The slide-out battery of a small quadcopter needs a lid that also locks it in the aircraft. In a crash the pack pulls rearward with 27 N; a finger should free it with 3 to 6 N.

Floor z = 0, tail toward +y, millimetres. The case's rim is at z = 16, 28 wide, from y = -28.5 to 44, with 1 mm walls and 1.5 holes at (±9, -24.6). The cell reaches from y = -21.5 to 30.5; its top is at z = 19.4, flat as far as y = 29, and may swell by 0.8. The charge board's top, at z = 13.1, must be held down near x = ±12, y = 37. Two pegs in the case end at z = 18 at (±7.4, 40.4).

Above the lid is the aircraft's deck: underside at z = 21.65, ending at y = 37, with a window 6 wide from y = 31.3 to 34.9. Behind the deck there is room for a fingertip. Beside the pack the aircraft's tail wall, also at y = 37, stops the flanges on the pack's sides. The power socket, 8 x 4.4, sits half in the lid at the front, centred on z = 16; its flange, 10.4 wide and 1.2 thick, lies just inside the front wall. Yearly need: 200,000.

Making the latch part of the lid saves a spring. In ABS, with a 1.1 mm roof, a tongue 18 mm wide and 0.8 mm thick is cut free from y = 26 to 41.

Its catch stands 0.9 mm into the deck's window, with a ramp in front and an upright face behind. To clear the deck, the tab at y = 40.2 must sink 2.05 mm, which takes 3.6 N. The case's pegs stop it at 2.5 mm, where the root sees about 33 MPa, against 40 at yield. When the pack is pushed in with no finger on the tab, the deck presses on the catch itself, and the root sees about 36 MPa.

In the crash the catch bears 27 N on 5 x 0.9 mm, or 6 MPa. The force acts above the tongue, so it tips the catch further into the window.

The roof's inside is at z = 20.2, which gives the cell its 0.8 mm. The tongue begins over the cell's tail, and must leave it that room when pressed, too. If it started at y = 23 and were as thick as the roof, it would sink 0.27 mm at y = 29 when the catch clears the deck and 0.35 mm at the stop. On a fully swollen cell it would press on the pouch, and 6 N might no longer free the pack. So the tongue starts at y = 26, and is thinned from below along its whole length. That leaves 0.3 mm between it and a swollen cell, of which it uses 0.16 mm at y = 29 when pressed to the stop. Two posts reach down to 0.05 mm above the charge board. Two pegs place the front. A ridge 0.3 mm high along the rim melts first and starts the ultrasonic weld to the case.

The model, in build123d:

```python
"""Battery lid."""

import math
from functools import cache
from build123d import *

WALL = 1.2
THIN_WALL = 1.1
DRAFT = 1.0
RIB_DRAFT = 0.7
INSIDE_ROUND = 0.4
SEAM_GAP, SLIDE_GAP = 0.1, 0.2
PLAN = [(0, -42.1), (16.2, -42.1), (20.4, -38.4), (20.4, 6), (17, 37), (0, 37)]
TAIL_Y = PLAN[-1][1]
CELL_SIZE = (25, 52, 8)
CELL_Y = 4.5
PACK_HALF = 14
PACK_Y = -28.5
PACK_SPLIT_Z = 16
PACK_WALL = 1
PACK_PEG, PACK_PEG_D, PACK_BOSS_D = (9, -24.6), 1.3, 3.4
BEAD_W, BEAD_H = 0.4, 0.3  # energy director on the lid's rim, drawn into the case's rim, with which it melts together
CHARGER_Z = 12.3
CHARGER_THICK = 0.8
CHARGER_TOP, CHARGER_POST = CHARGER_Z + CHARGER_THICK, (10.6, 37)
CHARGE_LAMP_X = 10.4
USB_SIZE = (7.5, 5, 2.5)
PACK_TOP, CAP_HALF, CAP_END_Y = 21.3, 16.2, 44
LATCH_W = 18
LATCH_THICK = 0.8  # thinner than the roof, so that it clears a swollen cell when pressed
LATCH_ROOT_Y = 26
LATCH_END_Y = 41
TAB_Y = 40.2
TAB_THICK = 1.4
TAB_TOP = 24.3
CATCH_Y = 34.6
CATCH_W = 5
CATCH_LENGTH = 3
CATCH_H = 1.25
POWER_W = 8
POWER_H = 4.4
POWER_FLANGE = (10.4, 1.2)


def slope(degrees):
    return math.tan(math.radians(degrees))


def both_sides(places):
    return [(side * x, *rest) for x, *rest in places for side in (1, -1)]


def shifted(half, inward):
    """Half an outline with each edge moved inward by its own distance."""
    lines = []
    for a, b, distance in zip(half, half[1:], inward):
        normal = Vector(a[1] - b[1], b[0] - a[0]).normalized()
        lines.append((normal.X, normal.Y, normal.dot(Vector(a)) + distance))
    lines = [(1, 0, 0), *lines, (1, 0, 0)]
    return [((c * e - b * f) / (a * e - b * d), (a * f - c * d) / (a * e - b * d)) for (a, b, c), (d, e, f) in zip(lines, lines[1:])]


def whole(half):
    return half[1:-1] + [(-x, y) for x, y in half[-2:0:-1]]


def prism(*levels, bow=0):
    """A ruled solid through outlines (z, points); bow bends the closing edge toward -y."""
    with BuildPart() as part:
        for z, points in levels:
            with BuildSketch(Plane.XY.offset(z)):
                with BuildLine():
                    Polyline(*points, close=not bow)
                    if bow:
                        ThreePointArc(points[-1], (0, points[0][1] - bow), points[0])
                make_face()
        loft(ruled=True)
    return part.part


def block(x, y, z0, z1, draft=RIB_DRAFT):
    """A rectangular rib, post or core of that size at z0, which narrows toward z1."""
    corners = lambda d: [(min(x) + d, min(y) + d), (max(x) - d, min(y) + d), (max(x) - d, max(y) - d), (min(x) + d, max(y) - d)]
    return prism((z0, corners(0)), (z1, corners(abs(z1 - z0) * slope(draft))))


def pin(d, z0, z1, draft=DRAFT):
    """A round boss or core of diameter d at z0, which narrows toward z1."""
    tip = d / 2 - abs(z1 - z0) * slope(draft)
    return turned([(0, z0), (d / 2, z0), (tip, z1), (0, z1)])


def turned(profile):
    with BuildPart() as part:
        with BuildSketch(Plane.XZ.rotated((0, 0, 115))):
            Polygon(*profile, align=None)
        revolve(axis=Axis.Z)
    return part.part


def across(points, half=30):
    """A side view (y, z), extruded to both sides."""
    with BuildPart() as part:
        with BuildSketch(Plane.YZ):
            Polygon(*points, align=None)
        extrude(amount=half, both=True)
    return part.part


def about(middle, size):
    return middle - size / 2, middle + size / 2


def rounded(shape, radius, way=-1):
    """With the edges of its lowest (-1) or highest (1) face rounded."""
    return shape.fillet(radius, (shape.faces().sort_by(Axis.Z)[0 if way < 0 else -1]).edges())


def mirrored(shapes):
    return [*shapes, *[shape.mirror(Plane.YZ) for shape in shapes]]


def pack_plan(inset):
    half = [(0, PACK_Y), (PACK_HALF - 1.2, PACK_Y), (PACK_HALF, PACK_Y + 3), (PACK_HALF, CAP_END_Y - 1.5), (PACK_HALF - 1.5, CAP_END_Y), (0, CAP_END_Y)]
    return whole(shifted(half, [inset] * 5))


def pack_half(z, wall=0.0):
    """Half of the case's outside, or of its hollow, from the weld seam to height z."""
    return prism(*[(level, pack_plan(wall + abs(level - PACK_SPLIT_Z) * slope(DRAFT))) for level in (PACK_SPLIT_Z, z)])


def socket_notch(way):
    return block(about(0, POWER_W + 0.3), (PACK_Y - 1, PACK_Y + 1.5), PACK_SPLIT_Z, PACK_SPLIT_Z + way * (POWER_H / 2 + 0.15))


def charge_notches():
    """In the case's tail wall, for the USB socket and the charge lamp; the lid's rim closes them."""
    y = (CAP_END_Y - 1.6, CAP_END_Y + 1)
    return [block(about(0, USB_SIZE[0] + 0.7), y, PACK_SPLIT_Z, CHARGER_TOP - SLIDE_GAP), block(about(CHARGE_LAMP_X, 1.3), y, PACK_SPLIT_Z, CHARGER_TOP + 0.6)]


def pack_shell(z, thick):
    """What case and lid have alike: the shell, stop flanges, the seat of the socket, and the cell's front stops."""
    way = math.copysign(1, z - PACK_SPLIT_Z)
    floor, behind = z - way * thick, PACK_Y + PACK_WALL + POWER_FLANGE[1] + SEAM_GAP
    with BuildPart() as shell:
        add(rounded(pack_half(z), 0.8, way))
        for side in (1, -1):
            add(block((side * (PACK_HALF - 0.6), side * CAP_HALF), (TAIL_Y + 0.25, TAIL_Y + 1.5), PACK_SPLIT_Z, z - way * 0.4))
        add(rounded(pack_half(floor, PACK_WALL), INSIDE_ROUND, way), mode=Mode.SUBTRACT)
        for side in (1, -1):
            add(block((side * (POWER_W / 2 + 0.15), side * (POWER_W / 2 + 1.4)), (behind, CELL_Y - CELL_SIZE[1] / 2), floor, PACK_SPLIT_Z))
        add(socket_notch(way), mode=Mode.SUBTRACT)
        with Locations(*both_sides([PACK_PEG])):
            add(pin(PACK_BOSS_D, floor, PACK_SPLIT_Z))
    return shell.part


def latch_slot():
    """The gap round the latch's tongue, and the layer under it by which it is thinner than the roof."""
    with BuildPart() as part:
        add(block(about(0, LATCH_W + 2), (LATCH_ROOT_Y, LATCH_END_Y + 1), PACK_TOP, PACK_TOP - THIN_WALL, 0))
        add(block(about(0, LATCH_W), (LATCH_ROOT_Y, LATCH_END_Y), PACK_TOP, PACK_TOP - LATCH_THICK, 0), mode=Mode.SUBTRACT)
    return part.part


def weld_bead():
    """A sharp ridge along the middle of the lid's rim, at which the ultrasonic weld starts."""
    flank = lambda side: prism(*[(z, pack_plan(PACK_WALL / 2 + side * half)) for z, half in ((PACK_SPLIT_Z, BEAD_W / 2), (PACK_SPLIT_Z - BEAD_H, 0.02))])
    with BuildPart() as bead:
        add(flank(-1))
        add([flank(1), socket_notch(-1), *charge_notches()], mode=Mode.SUBTRACT)
    return bead.part


@cache
def make_battery_lid():
    post_x, post_y = CHARGER_POST
    with BuildPart() as lid:
        add([pack_shell(PACK_TOP, THIN_WALL), weld_bead()])
        with Locations(*both_sides([PACK_PEG])):
            add(pin(PACK_PEG_D, PACK_SPLIT_Z, PACK_SPLIT_Z - 1.6))
        # two posts locate the tail between the case's walls, and hold the charge board down
        add(mirrored([block((post_x, PACK_HALF - 0.5), about(post_y, WALL + 0.1), PACK_TOP - THIN_WALL, PACK_SPLIT_Z),
                      block((post_x + 0.1, PACK_HALF - PACK_WALL - SEAM_GAP), about(post_y, WALL - 0.05), PACK_SPLIT_Z, CHARGER_TOP + 0.05, 1.5)]))
        add(latch_slot(), mode=Mode.SUBTRACT)
        add(across([(CATCH_Y - CATCH_LENGTH, PACK_TOP), (CATCH_Y, PACK_TOP), (CATCH_Y, PACK_TOP + CATCH_H), (CATCH_Y - 0.5, PACK_TOP + CATCH_H)], CATCH_W / 2))
        add(block(about(0, LATCH_W - 4), about(TAB_Y, TAB_THICK), PACK_TOP - THIN_WALL / 2, TAB_TOP))
    return lid.part


result = make_battery_lid()
```
